- Body of an indoor double-door magnetic lock, 20,000 a year.
- In mm: x runs both ways from mid-length, z from the back.
- Two magnets, 35 wide, stand at z 4, x 60.8 to 237.2; each pulls 2,750 N along +z. M4 countersunk screws, front and rear: x 100, 200; z 13.
- Four blocks, 35.95 wide, fill x 0.15 to 12.65 and 237.5 to 250. M3 countersunk screws, front: x 10.15, 240; z 7, 20. M5 bolts leave the rear at x 6.15, 244; z 13.5; a 3 mm key enters opposite.
- Covers and flanges, 38 wide, fill z 23 to 25.
- The rear plate's tongue, 1 proud, z 19 to 21.5, takes the pull.
- Lamp clips: 6.5 holes, front, x 35, z 16.
- Grommets: 8 holes, rear, x 35, z 14; wall 3 to 3.5.
- Standoffs on the centreline: 4.2 holes, x 28.7, 56.4.

Four screws share each magnet's 2,750 N, 690 N apiece, and the body hands it on to the tongue. A U-channel does this with one section along the whole bar, so I extrude it in 6061-T6, then saw, mill, drill and anodise it.

The floor is 4 mm thick and the walls 3.35 mm. The channel is 35.3 mm wide, which leaves the magnets 0.15 mm a side, with a 0.5 mm chamfer to lead them in.

The blocks need a closer fit than an extrusion gives. Their seats are milled to 36 mm, for 0.05 mm of play, and leave 3.0 mm of wall. The seats' 7 mm corner radii begin beyond the blocks.

A rebate 38.6 mm wide and 2 mm deep takes covers and flanges. The rear groove starts at z 19, level with the tongue's lower face, so the pull bears there; its spare 0.3 mm is above. The 4.2 mm key holes pass the key but not a bolt.

The model, in OpenSCAD:

```openscad
// Housing.

$fn = 96;
eps = 0.01;

LENGTH = 500;
WIDTH = 42;
HEIGHT = 25;
EDGE_R = 0.4;
GAP = 0.3;
CORE_W = 35;
CHANNEL_W = CORE_W + GAP;
FLANGE_W = 38;
FLOOR = 4;
COVER_T = 2;
LEAD_IN = 0.5;
WALL = (WIDTH - CHANNEL_W) / 2;
REBATE_W = FLANGE_W + 2 * GAP;
LEDGE_Z = HEIGHT - COVER_T;
LAMP_X = 35;
LAMP_Z = 16;
LAMP_HOLE = 6.5;
PORT_Z = 14;  // for the supply and status wires, opposite the lamps
PORT_D = 8;
MAGNET_SCREW_X = [100, 200];
MAGNET_SCREW_Z = 13;
TONGUE_Z = 19;  // the pull bears on its underside
TONGUE_W = 2.5;
TONGUE_H = 1;
SINK_D = [[3, 6.3], [4, 9.4]];
CLEAR_D = [[3, 3.4], [4, 4.5]];
BLOCK_L = 12.5;
CENTRE_X = GAP / 2;
SEAT_W = 36;
SEAT_R = 7;
SEAT_L = 2 * (CENTRE_X + BLOCK_L + GAP + SEAT_R);
BOLT_IN = 6;
BOLT_Z = 13.5;
KEY_HOLE = 4.2;  // passes a 3 mm hex key
BOLT_HOLE = 5.8;
SCREW_IN = 10;
SCREW_Z = [7, 20];
MAGNET_X = 149;
MAGNET_L = 2 * (LENGTH / 2 - BLOCK_L - GAP - MAGNET_X);
COVER_END = MAGNET_X - MAGNET_L / 2;
BOARD_X = (CENTRE_X + BLOCK_L + COVER_END) / 2;
STANDOFF_D = 4.2;
BOARD_HOLES = [[-8, 0], [19.7, 0]];

// Places on either side of the middle.
function both(xs, zs) = [for (side = [-1, 1], x = xs, z = zs) [side * x, z]];

function row(count, pitch) = [for (i = [0 : count - 1]) (i - (count - 1) / 2) * pitch];

BOLTS = both([CENTRE_X + BOLT_IN, LENGTH / 2 - BOLT_IN], [BOLT_Z]);
SEATS = [for (x = row(3, LENGTH / 2)) [x, 0]];  // one for both centre blocks, and half a one at each end
BLOCK_SCREWS = both([CENTRE_X + SCREW_IN, LENGTH / 2 - SCREW_IN], SCREW_Z);
MAGNET_SCREWS = both(MAGNET_SCREW_X, [MAGNET_SCREW_Z]);
LAMPS = both([LAMP_X], [LAMP_Z]);
PORTS = both([LAMP_X], [PORT_Z]);
STANDOFFS = [for (side = [-1, 1], p = BOARD_HOLES) [side * (BOARD_X + p[0]), side * p[1]]];

// the channel, its lead-in and the rebate for the cover
channel_side = [
    [CHANNEL_W / 2, FLOOR],
    [CHANNEL_W / 2, LEDGE_Z - LEAD_IN],
    [CHANNEL_W / 2 + LEAD_IN, LEDGE_Z],
    [REBATE_W / 2, LEDGE_Z],
    [REBATE_W / 2, HEIGHT + eps],
];

module channel() {
    last = len(channel_side) - 1;
    polygon(concat(
        channel_side,
        [for (i = [last : -1 : 0]) [-channel_side[i][0], channel_side[i][1]]]
    ));
}

module groove() {
    translate([WIDTH / 2 - TONGUE_H - GAP, TONGUE_Z])
        square([2 * (TONGUE_H + GAP), TONGUE_W + GAP]);
}

module rounded_rect(size, r) {
    offset(r = r) offset(delta = -r) square(size, center = true);
}

module section() {
    difference() {
        translate([0, HEIGHT / 2]) rounded_rect([WIDTH, HEIGHT], EDGE_R);
        channel();
        groove();
    }
}

module seats() {
    for (p = SEATS)
        translate([p[0], p[1], FLOOR])
            linear_extrude(HEIGHT) rounded_rect([SEAT_L, SEAT_W], SEAT_R);
}

// On the outer face of a wall, with z pointing into it.
module front(places) {
    for (p = places)
        translate([p[0], -WIDTH / 2, p[1]]) rotate([-90, 0, 0]) children();
}

module rear(places) {
    for (p = places)
        translate([p[0], WIDTH / 2, p[1]]) rotate([90, 0, 0]) children();
}

module hole(d, depth = WALL) {
    translate([0, 0, -eps]) cylinder(h = depth + 2 * eps, d = d);
}

// Through a wall, with a 90 degree countersink.
module screw_hole(size) {
    clear_r = lookup(size, CLEAR_D) / 2;
    sink_r = lookup(size, SINK_D) / 2;
    rotate_extrude()
        polygon([
            [0, -eps],
            [sink_r + eps, -eps],
            [clear_r, sink_r - clear_r],
            [clear_r, WALL + eps],
            [0, WALL + eps],
        ]);
}

module housing() {
    difference() {
        rotate([90, 0, 90]) linear_extrude(LENGTH, center = true) section();
        seats();

        front(BOLTS) hole(KEY_HOLE);
        front(LAMPS) hole(LAMP_HOLE);
        front(BLOCK_SCREWS) screw_hole(3);
        front(MAGNET_SCREWS) screw_hole(4);
        rear(MAGNET_SCREWS) screw_hole(4);
        rear(BOLTS) hole(BOLT_HOLE);
        rear(PORTS) hole(PORT_D);
        for (p = STANDOFFS)
            translate(p) hole(STANDOFF_D, FLOOR);
    }
}

housing();
```
